On an encoder's 8.005 mm spindle, something must hold a glass code disc (39 mm diameter, 13 mm bore, 1 mm thick) square to the axis, and a round magnet, 10 mm across and 2 mm thick, on the axis above it. Measured from the face of the bearing's inner ring that it stands on, the spindle ends at 5.5 mm, the underside of the glass lies at 6 mm and the circuit board above at 9 mm. A fixed lip with a 16.5 mm opening rises 2 mm round the bearing. Light passes the disc from 15 mm radius outward. The disc is glued after being pushed true to a few micrometres while turning. The magnet's field must reach sensors on the board. 5,000 a year, up to 2,000 rpm.

A steel holder would draw in the magnet's field, so I choose aluminium 6061. It also adds little inertia.

It is turned in one chucking, so bore, pilot and disc seat are true to each other. The bore is 7.98 mm, reamed to H6, and presses on about 0.02 mm tight; nothing else holds the disc's angle.

A nose of 11 mm diameter stands on the inner ring alone and passes through the fixed lip. At 2.5 mm, half a millimetre above the lip, it widens to a 22 mm flange. That gives the glass a broad seat at 6 mm and stays well inside the light.

The pilot is 12.8 mm for a 13 mm hole. The 0.2 mm of play is deliberate, because the disc is centred by its tracks and not by its bore. The pilot rises 1.8 mm, to 7.8 mm in all, under the board at 9. Its 10.1 mm pocket, 2 mm deep, takes the magnet flush.

The part in build123d (millimetres):

```python
"""Disc carrier."""

import math
from build123d import *

CODER_BEARING = (8, 19, 6)  # 698
CODER_SHOULDER_D = 11
CARRIER_D, CARRIER_NOSE, CARRIER_T, CARRIER_PILOT_H = 22, 2.5, 3.5, 1.8
TURN_MAGNET = (10, 2)
GLASS_BORE = 13


def corner(before, point, after):
    """A corner as the path takes it: its point, or start, middle and end of the arc that rounds it."""
    p = Vector(point[:2])
    if len(point) < 3:
        return [p]
    a, b = (Vector(before[:2]) - p).normalized(), (Vector(after[:2]) - p).normalized()
    r, half = point[2], math.radians(a.get_angle(b)) / 2
    return [p + a * (r / math.tan(half)), p + (a + b).normalized() * (r / math.sin(half) - r), p + b * (r / math.tan(half))]


def outline(points, plane=Plane.XY):
    """A sketch through corner points; a third number rounds that corner."""
    if sum(a[0] * b[1] - a[1] * b[0] for a, b in zip(points, points[1:] + points[:1])) < 0:
        points = points[::-1]
    corners = [corner(*three) for three in zip(points[-1:] + points, points, points[1:] + points[:1])]
    edges = []
    for this, following in zip(corners, corners[1:] + corners[:1]):
        edges += [Edge.make_three_point_arc(*this)] if len(this) > 1 else []
        edges += [Edge.make_line(this[-1], following[0])] if (this[-1] - following[0]).length > 1e-6 else []
    return Sketch([plane * Face(Wire(edges))])


def section(points):
    """A half section (radius, z) to revolve about Z."""
    return outline(points, Plane.XZ)


def turned_piece(points):
    with BuildPart() as part:
        revolve(section(points), Axis.Z)
    return part.part


CARRIER_BORE, CARRIER_PILOT_D, CARRIER_LENGTH = CODER_BEARING[0] - 0.02, GLASS_BORE - 0.2, CARRIER_NOSE + CARRIER_T + CARRIER_PILOT_H
MAGNET_SEAT_D, MAGNET_SEAT = TURN_MAGNET[0] + 0.1, CARRIER_LENGTH - TURN_MAGNET[1]

a, seat = CARRIER_BORE / 2, CARRIER_NOSE + CARRIER_T

result = turned_piece([(a + 0.3, 0), (CODER_SHOULDER_D / 2, 0), (CODER_SHOULDER_D / 2, CARRIER_NOSE), (CARRIER_D / 2, CARRIER_NOSE), (CARRIER_D / 2, seat), (CARRIER_PILOT_D / 2, seat),
                     (CARRIER_PILOT_D / 2, CARRIER_LENGTH), (MAGNET_SEAT_D / 2, CARRIER_LENGTH), (MAGNET_SEAT_D / 2, MAGNET_SEAT), (a, MAGNET_SEAT), (a, 0.3)])
```
